Two of these go under each pallet of an automatic measuring cell, one along each side. The pallet rolls on them.

Datum: the pallet's centre and its underside. The pallet is 630 mm square, in aluminium. M6 threads lie at x = 267 mm, y = 0 and ±250. The rail's inner face is at x = 290. Steel rollers of 22 mm diameter reach 12.6 mm inward from it, up to 113 mm apart in a rail section; their tops are 16 mm below the pallet. Some places have a polyurethane drive wheel that stands 0.8 mm higher and must grip.

The pallet crosses gaps between rail sections that may differ slightly in height and line. It has to be steered with about 1 mm of play a side. Full pallet: 276 kg. 600 a year.

Steel rollers would wear tracks into an aluminium pallet, so the rolling surface is a separate steel bar. If only four rollers carry the 276 kg, each presses with 677 N on 11 mm: 0.418 x √(677 x 206,000 / (11 x 11)) = 450 MPa of contact pressure, which C45 bears.

The bar is 30 x 16 mm and 624 mm long. Its height puts the pallet at the right level, and its outer side runs 1 mm from the rail.

Both ends rise 2 mm over 12 mm, so the runner climbs onto the next roller or the 0.8 mm higher wheel. A 3 mm taper on the rail side finds the next section.

The screws sit 7 mm inward of the middle, in counterbores that hide the heads. The rollers' path stays unbroken.

Bright flat bar comes to size. It is sawn, counterbored, tapered and blackened.

The model, in build123d:

```python
"""Runner. Hangs under z = 0, the pallet's underside. x = 0 is the bar's middle, 274 mm from the pallet's centre; +x points to the rail."""

import math
from build123d import *

UP, DOWN, RIGHT, LEFT, BACK, FRONT = (Vector(v) for v in ((0, 0, 1), (0, 0, -1), (1, 0, 0), (-1, 0, 0), (0, 1, 0), (0, -1, 0)))
CUT = Mode.SUBTRACT
SIDES = (-1, 1)


def seat(point, out, x=None):
    """A frame on a face: z points out of the work, the way a screw's head does."""
    return Plane(point, x_dir=x, z_dir=out).location


def seats(out, points, x=None):
    return [seat(p, out, x) for p in points]


CLEAR = {3: 3.4, 4: 4.5, 5: 5.5, 6: 6.6, 8: 9, 10: 11, 12: 13.5}  # ISO 273, medium
COUNTERBORE = {5: 10, 6: 11, 8: 15}
PALLET = 630
PALLET_Z = 645
FEED_ROLLER = 22
ROLLER_AT = 618
RUNNER_W = 30
RUNNER_H = PALLET_Z - ROLLER_AT - FEED_ROLLER / 2
RUNNER_SCREWS = seats(DOWN, [(-7, y, 7 - RUNNER_H) for y in (-250, 0, 250)])


def disc(d, z0, z1, mode=Mode.ADD):
    with Locations((0, 0, (z0 + z1) / 2)):
        Cylinder(d / 2, abs(z1 - z0), mode=mode)


def bore(places, d, z0, z1, mode=CUT):
    with Locations(*places):
        disc(d, z0, z1, mode)


def clear(places, m, depth):
    bore(places, CLEAR[m], 1, -depth)


def counterbore(places, m, depth):
    clear(places, m, depth)
    bore(places, COUNTERBORE[m], 0, m + 3)


def prism(plane, points, length, mode=Mode.ADD, radius=0, taper=0):
    """A polygon on the plane, its corners rounded, extruded along the plane's normal."""
    with BuildSketch(plane) as outline:
        Polygon(*points, align=None)
        if radius:
            fillet(outline.vertices(), radius)
    return extrude(outline.sketch, amount=abs(length), dir=plane.z_dir * math.copysign(1, length), mode=mode, taper=taper)


with BuildPart() as runner:
    y = PALLET / 2 - 3
    prism(Plane.YZ.offset(-RUNNER_W / 2), [(-y, 0), (-y, 2 - RUNNER_H), (12 - y, -RUNNER_H), (y - 12, -RUNNER_H), (y, 2 - RUNNER_H), (y, 0)], RUNNER_W)
    for s in SIDES:
        prism(Plane.XY, [(RUNNER_W / 2 - 3, s * y), (RUNNER_W / 2, s * y), (RUNNER_W / 2, s * (y - 12))][::s], -RUNNER_H, CUT)
    counterbore(RUNNER_SCREWS, 6, RUNNER_H)

result = runner.part
```
